On the side of a lifting mast a belt runs round two idlers 848 mm apart, and this guard fills the open loop between them so that no arm gets through it. Distances count from the mast's side and from the loop's middle plane: the strands' inner faces lie 40 mm to each side of that plane and 27 to 102 mm off the mast, clamps travelling with the strands stand 13 mm into the loop, and a fixed sensor bracket passes 23 mm from the plane. At each idler a fixed block ends 43 mm from the idler's axis in a stem 35 mm wide, which reaches on to 82 mm and stands 101 mm off the mast. The stem's root is rounded by 10.5 mm, its outer face has an M5 thread 12 mm deep at 74 mm from the idler's axis, and the idler's flanges reach 50 mm from that axis. The guard may rest on both stems, must bear a 150 N push, comes off for belt work, and is made 150 times a year.

A stock tube has what the clamps need beside them: long smooth walls with no edge to shear against. I take 100 x 40 x 2 in 6063. At 40 mm wide it leaves a 20 mm slot along each strand, so the clamps pass with 7 mm to spare and the sensor bracket with 3. Standing 3 to 103 mm off the mast, it covers the belt's whole width.

Sawn to 740 mm, it overlaps each stem by 28 mm. The wall toward the mast is milled away over the last 30 mm, so the tube slips over the stems from outside with 0.5 mm a side. Two M5 screws through the outer wall hold it.

A 150 N push at mid-length gives 150 x 700 / 4 = 26 N m, or 3.3 MPa. The ends' edges, outer and inner, and those that the milling leaves are broken by 0.3 mm: with only the outer ones broken, hands would meet the sharp rest when the guard is off. The milling goes 5 mm deep, past the tube's round corners, so that the broken edges turn on flat wall.

CAD program (CadQuery, mm):

```python
"""Belt guard. A stock tube that fills the belt's loop: the clamps run along its smooth sides and pass no edge.
Its outer face lies on z = 0; the wall toward the mast is cut away at both ends, where it slips over the stems of the blocks at the idlers."""

import cadquery as cq

SIDES = (-1, 1)
CLEAR = {3: 3.4, 4: 4.5, 5: 5.5, 6: 6.6, 8: 9, 10: 11}
EDGE_BREAK = 0.3  # chamfer on the edges of the sawn ends and of the milling, inside and out
IDLER_Z = (197, 1045)
NIP_END = 82
GUARD_W = 40
GUARD_H = 100
GUARD_T = 2
GUARD_R = 3
GUARD_END = 54
GUARD_REBATE = NIP_END + 2
GUARD_MILL = 5  # depth of the milling: past the tube's round corners, so that the broken edges turn on flat wall
GUARD_SCREW = 74

GUARD_HALF, GUARD_REBATE_X, GUARD_SCREW_X = ((IDLER_Z[1] - IDLER_Z[0]) / 2 - x for x in (GUARD_END, GUARD_REBATE, GUARD_SCREW))


def rounded_bar(w, h, r):
    return (
        cq.Workplane("XY", origin=(0, 0, -GUARD_H / 2))
        .box(2 * GUARD_HALF, w, h)
        .edges("|X")
        .fillet(r)
    )


def is_sharp(edge):
    """True for the edges that saw and mill leave, but not for the inner corners where the milling ends."""
    x, z = abs(edge.Center().x), edge.Center().z
    return x > GUARD_REBATE_X + 1 or (x > GUARD_REBATE_X - 1 and z < GUARD_MILL - GUARD_H - 0.1)


tube = rounded_bar(GUARD_W, GUARD_H, GUARD_R).cut(
    rounded_bar(GUARD_W - 2 * GUARD_T, GUARD_H - 2 * GUARD_T, GUARD_R - GUARD_T)
)

milling = (
    cq.Workplane("XY", origin=(0, 0, -GUARD_H))
    .pushPoints([(s * (GUARD_REBATE_X + GUARD_HALF) / 2, 0) for s in SIDES])
    .rect(GUARD_HALF - GUARD_REBATE_X, GUARD_W)
    .extrude(GUARD_MILL)
)

result = (
    tube.cut(milling)
    .edges()
    .filter(is_sharp)
    .chamfer(EDGE_BREAK)
    .copyWorkplane(cq.Workplane("XY"))
    .pushPoints([(s * GUARD_SCREW_X, 0) for s in SIDES])
    .circle(CLEAR[5] / 2)
    .cutBlind(-GUARD_T)
)
```
